- Job: the running surface of a driven wheel that carries a pallet shuttle along steel rails
- Load: 4.5 kN on each wheel, at up to 1.5 m/s
- Wheel size over the tyre: 155 diameter, 40 wide
- Core: steel, 143 diameter and 36 wide, its outer face level with the tyre's. Its back is hollowed out to 127 diameter. The rim's back edges are bevelled, by 1 on the outside and by 0.5 at the hollow.
- Rail: flat top with a lip 10 high on the inboard side. The lip guides the wheel by rubbing on its inner face, and must never touch steel.
- Housing screws inside the hollow reach 86 diameter; a 90 mm flange stands 2 behind the wheel
- Dry warehouse with goods below, so no lubricant
- 800 a year

A lip 10 mm high reaches to a radius of 67.5 on this wheel, but the core begins at 71.5. A plain tread would let the lip rub on steel and on the edge of the bond. So tread and cheek are one moulding: 6 mm of TPU round the core and 4 mm over the whole inner face of its rim.

The cheek's flat face runs in to a radius of 64.5, which covers the lip's edge with 3 mm to spare when the tyre squashes. It stops at the rim, so the hollow stays open for the housing.

TPU is injected over the primed core, which bonds and shapes it in one step. The tread is crowned by 0.4 mm on the radius, so the load sits near the middle and not on an edge. Its outer corners are bevelled by 1 mm.

The part in FreeCAD (millimetres):

```python
"""Aisle tyre."""

import FreeCAD as App
import Part
from FreeCAD import Vector

AISLE_D = 155
AISLE_CORE_D = 143
AISLE_CUP_D = 127
WHEEL_W, TYRE_CROWN = 40, 0.4
TYRE_CHEEK = 4  # over the whole inner face of the rim
CORE_W = WHEEL_W - TYRE_CHEEK
LEAD_IN = 0.5


def half_section(points):
    """The closed outline (radius, z) of a round piece."""
    corners = [Vector(x, 0, z) for x, z in points]
    return Part.Face(Part.makePolygon(corners + corners[:1]))


outside = AISLE_D
core = AISLE_CORE_D
cup = AISLE_CUP_D

r, edge, inside = outside / 2, outside / 2 - TYRE_CROWN, cup / 2 + LEAD_IN
tyre = half_section([(core / 2, 0), (edge - 1, 0), (edge, -1), (r, -WHEEL_W / 2), (edge, 1 - WHEEL_W), (edge - 1, -WHEEL_W),
                     (inside + 0.5, -WHEEL_W), (inside, -CORE_W), (core / 2 - 1, -CORE_W), (core / 2, 1 - CORE_W)]).revolve(
    Vector(0, 0, 0), Vector(0, 0, 1), 360)

result = tyre
Part.show(result)
```
